Inside a telescopic lifting column, an upright has to hold up the loop of a power cable or an air hose while the column rises. It stands in a blind hole, 8 mm wide and 12 mm deep, in the column's foot plate, and a cable clip is bonded round its top, 683 mm above that plate. A carriage 16 mm thick slides 450 mm along it with a 10 mm hole. The loop weighs about 1 N and hangs up to 72 mm off the axis. The column is dry inside, and 100 are needed a year.

The mast is a plain length of 7.94 mm round aluminium bar, sawn to 695 mm: 12 mm in the foot and 683 mm above it. Bar of this size leaves 0.03 mm all round in the 8 mm hole, which suits an adhesive, so the ends need no turning. In the carriage's hole it has 1 mm of air on every side, but only while it stands upright. The carriage climbs to 500 mm above the foot plate, and there the gap for the adhesive would let the mast lean 0.062 / 12 x 500 = 2.6 mm. So it has to be held square to the plate until the adhesive has set.

The loop's weight bends it little: 72 x 683² / (2 x 69,000 x 195) = 1.2 mm at the top. At the top of the carriage's travel it is still 72 x 500² / (2 x 69,000 x 195) = 0.7 mm, which takes two thirds of the air in the carriage's hole. A side pull is worse, as 1 N would move the top about 8 mm. At the top of the carriage's travel it would move the mast about 5 mm, so the mast would rub in the carriage's hole. A stiff cable could push that hard, so the loop's shape has to be tried in the column, over the carriage's whole travel, and changed until the mast stays clear of the hole.

The model, in FreeCAD:

```python
"""Cable mast. z = 0 is its lower end, 12 mm below the foot plate's top; OUTER.low (that top) and MAST.top are heights above the floor."""

import FreeCAD as App
import Part
from FreeCAD import Vector

SEAT_T = 12.7


class COLUMN_FOOT:
    t = 19.05


class OUTER:
    low = SEAT_T + COLUMN_FOOT.t


class MAST:  # holds the cables' loops
    d = 7.938
    top = 715
    sunk = 12


MAST_LOW = OUTER.low - MAST.sunk

result = Part.makeCylinder(MAST.d / 2, MAST.top - MAST_LOW, Vector(0, 0, 0), Vector(0, 0, 1))
Part.show(result)
```
